A flush steel door, 2 mm thick, closes an opening in a panelboard's 2 mm trim, with a 2 mm gap all round. At the top and bottom of that opening we need a strip that stops the door, stiffens the trim's cut edge and helps keep fingers out when the door is open.

Measure from the opening's edge toward its middle, and backward from the trim's rear face. Other stops along the two sides stand 228.6 mm apart and run past the corners. Behind the opening is the dead front, a fixed inner cover. Its lip lies 18 mm back and reaches to between 8.7 and 10.8 mm from the opening's edge. Levelling can shift it 1.5 mm either way. No 12.5 mm ball may get past into the wiring space.

The door is pushed shut with about 15 N. Indoors, in view when the door is open. 24,000 a year.

One angle of 1.5 mm steel does all three jobs: its flat flange stops the door, and its leg stiffens the trim and narrows the way to the wiring.

The flange is 28 mm wide. It stands 12.7 mm into the opening, so it laps the door by 10.7 mm after the 2 mm gap. The other 15.3 mm lies on the trim, where it is spot welded.

The leg reaches 12.7 mm back from the trim. That leaves 5.3 mm to the dead front's lip, and 6.8 mm when the lip is levelled fully back, so a 12.5 mm ball cannot pass. With the lip fully forward there is still 3.8 mm, and the two never touch.

At 228 mm long it drops between the side stops with 0.3 mm at each end. The section is constant and has no holes, so it is sheared from slit coil and folded once. It is powder coated, since it shows when the door is open.

CAD program (build123d, mm):

```python
"""End strip, drawn as the top one. y runs back from the trim's rear face, as in the brief.

z = 0 is the leg's face toward the opening's middle, 12.7 from the opening's edge; z runs from there outward, past that edge and onto the trim.
"""

from math import atan2, cos, degrees, dist, radians, sin
from build123d import *

SHEET, BEND = 1.5, 1.5  # gauge and inner radius of all folded steel
HALF = SHEET / 2
OPENING_W = 254
STOP_LAP = 12.7
STOP_X = OPENING_W / 2 - STOP_LAP
END_STOP_LEG = 12.7
STOP_W = 28


def flank(x):
    return Plane.YZ.offset(x)


def turned(point, angle, centre=(0, 0)):
    """A point given from a centre, turned about it."""
    c, s = cos(radians(angle)), sin(radians(angle))
    return centre[0] + c * point[0] - s * point[1], centre[1] + s * point[0] + c * point[1]


def heading(start, end):
    return degrees(atan2(end[1] - start[1], end[0] - start[0]))


def outline(plane, corners):
    """A polygon; a corner's third number is its radius."""
    with BuildSketch(plane) as sketch:
        Polygon(*[c[:2] for c in corners], align=None)
        for radius in sorted({c[2] for c in corners if any(c[2:])}):
            vertices = sketch.vertices()
            fillet([min(vertices, key=lambda v: dist((v.X, v.Y), c[:2])) for c in corners if radius in c[2:]], radius)
    return sketch.sketch


def strip(plane, path, thick=SHEET, radius=BEND):
    """The section of bent sheet about its middle line; a corner's third number is its own inner radius."""
    ways = [heading(a, b) for a, b in zip(path, path[1:])]
    faces = {1: [], -1: []}
    for point, before, after in zip(path, ways[:1] + ways, ways + ways[-1:]):
        turn = (after - before + 180) % 360 - 180
        inner = point[2] if len(point) == 3 else radius
        for side, corners in faces.items():
            corner = turned((0, side * thick / 2 / cos(radians(turn / 2))), before + turn / 2, point)
            corners.append((*corner, inner + thick * (side * turn < 0)) if abs(turn) > 0.01 else corner)
    return outline(plane, faces[-1] + faces[1][::-1])


with BuildPart() as stop:
    extrude(strip(flank(0), [(HALF, STOP_W), (HALF, HALF), (END_STOP_LEG, HALF)]), STOP_X - 0.3, both=True)

result = stop.part
```
